Two long beams of a toy arm stand parallel with 25.6 mm between their inner faces, and this part must hold them apart while a 3.175 mm square shaft, turned by hand, runs midway between them at right angles to the part's flat face. From the shaft's axis, each beam offers two holes 6.35 mm to either side, of 4.2 mm with a recess 5.4 mm wide and 1 mm deep at both ends, through 6.15 mm. One of the four sits between the claw's two plates in the same way, where an acetal worm on such a shaft thrusts on the flat face around it with about 50 N in a hard grip; it all runs dry, is rebuilt by children, and 400,000 are needed a year.

Bearing, spacer and fastening go into one flat piece, 25.2 × 24.9 × 6.15 mm. A 4.2 mm hole in the middle carries the shaft, which is 4.0 mm across its rounded corners. Two snap pegs at each end keep the piece from twisting between the beams.

Acetal serves both needs: it slides dry against steel, and its peg legs spring without cracking. Against the worm it is the weaker choice, since acetal on acetal wears faster and may squeak. It will do here because the worm is turned slowly by hand, and presses hard only at the end of a grip.

Under 50 N at mid-span the bending moment is 50 × 25.2 / 4 = 315 N mm. Two 1.4 mm rims and two 1.2 mm ribs, all of full height, run from beam to beam and carry it at about 10 MPa. The ribs lie on the pegs' lines, so the force goes straight into them. A rib across the middle ties the bearing's boss to the rims, and the rest is a 1.5 mm web. Injection moulded, it opens straight at mid-thickness.

The part in CadQuery (millimetres):

```python
"""Shaft support."""

from math import radians, tan
import cadquery as cq

P = 12.7
LAYER = 6.35
PLAY = 0.2  # a beam is this much thinner than its layer, so that neighbours turn freely
T = LAYER - PLAY
HALF = 6.1  # from a hole to the beam's edge
HOLE = 4.2
SEAT, SEAT_DEPTH = 5.4, 1.0  # counterbore for a pin's flange or barb
BOSS, RIM, RIB, WEB = 7.8, 1.4, 1.2, 1.5
DRAFT = 1
SHANK = 4.1
BARB, BARB_WIDTH, BARB_RAMP, SLOT = 5.0, 2.4, 80, 2.3
TIP_SUNK = 0.15  # the tip stays under the beam's face when the flange is pushed home
FLANGE = 5.1


def blank(width, height, radius):
    """The outline, drafted both ways from the parting plane."""
    outline = cq.Sketch().rect(width, height).vertices().fillet(radius)
    half = cq.Workplane("XY").placeSketch(outline).extrude(T / 2, taper=DRAFT)
    return half.mirror("XY", union=True)


def cells(width, height):
    """What lies between a rim, a boss at the hole, and ribs from side to side."""
    floor = cq.Workplane("XY", origin=(0, 0, WEB / 2))
    square = floor.rect(BOSS, BOSS).extrude(T / 2)
    boss = square.intersect(square.rotate((0, 0, 0), (0, 0, 1), 45))
    long_ribs = floor.rarray(1, P, 1, 2).rect(width, RIB).extrude(T / 2)
    cross_rib = floor.rect(RIB, height).extrude(T / 2)
    return (
        floor.rect(width - 2 * RIM, height - 2 * RIM)
        .extrude(T / 2)
        .cut(boss)
        .cut(long_ribs)
        .cut(cross_rib)
    )


def peg():
    """A snap peg along +X from a layer's border: a flange, a solid shank, and two legs with a ramped barb."""
    face = LAYER - PLAY / 2
    tip, catch, ramp = face - TIP_SUNK, face - SEAT_DEPTH, (BARB - SHANK) / 2 / tan(radians(BARB_RAMP))
    body = (
        cq.Workplane("XZ")
        .polyline([
            (-PLAY, 0),
            (-PLAY, FLANGE / 2),
            (SEAT_DEPTH, FLANGE / 2),
            (SEAT_DEPTH, SHANK / 2),
            (catch, SHANK / 2),
            (catch + ramp, BARB / 2),
            (tip, SHANK / 2 - 0.05),
            (tip, 0),
        ])
        .close()
        .revolve(360, (0, 0, 0), (1, 0, 0))
    )
    root = cq.Workplane("YZ", origin=(SEAT_DEPTH + 0.05, 0, 0))
    slot = root.rect(SLOT, 2 * BARB).extrude(LAYER)
    sides = root.rarray(1, BARB_WIDTH + BARB, 1, 2).rect(2 * BARB, BARB).extrude(LAYER)
    return body.cut(slot).cut(sides)


layers = 4
wide = 2

x, y = (layers * LAYER - PLAY) / 2, (wide - 1) * P / 2 + HALF

# web in the middle, ribs on both faces
pockets = cells(2 * x, 2 * y)
body = blank(2 * x, 2 * y, 1).cut(pockets).cut(pockets.mirror("XY"))

# pin hole with a seat on both faces
body = (
    body.faces(">Z").workplane(origin=(0, 0, 0))
    .cboreHole(HOLE, SEAT, SEAT_DEPTH)
    .faces("<Z").workplane(origin=(0, 0, 0))
    .circle(SEAT / 2).cutBlind(-SEAT_DEPTH)
)

snap = peg()
for end in (0, 180):
    for v in (-0.5, 0.5):
        body = body.union(
            snap.translate((layers * LAYER / 2, v * P, 0)).rotate((0, 0, 0), (0, 0, 1), end)
        )

result = body
```
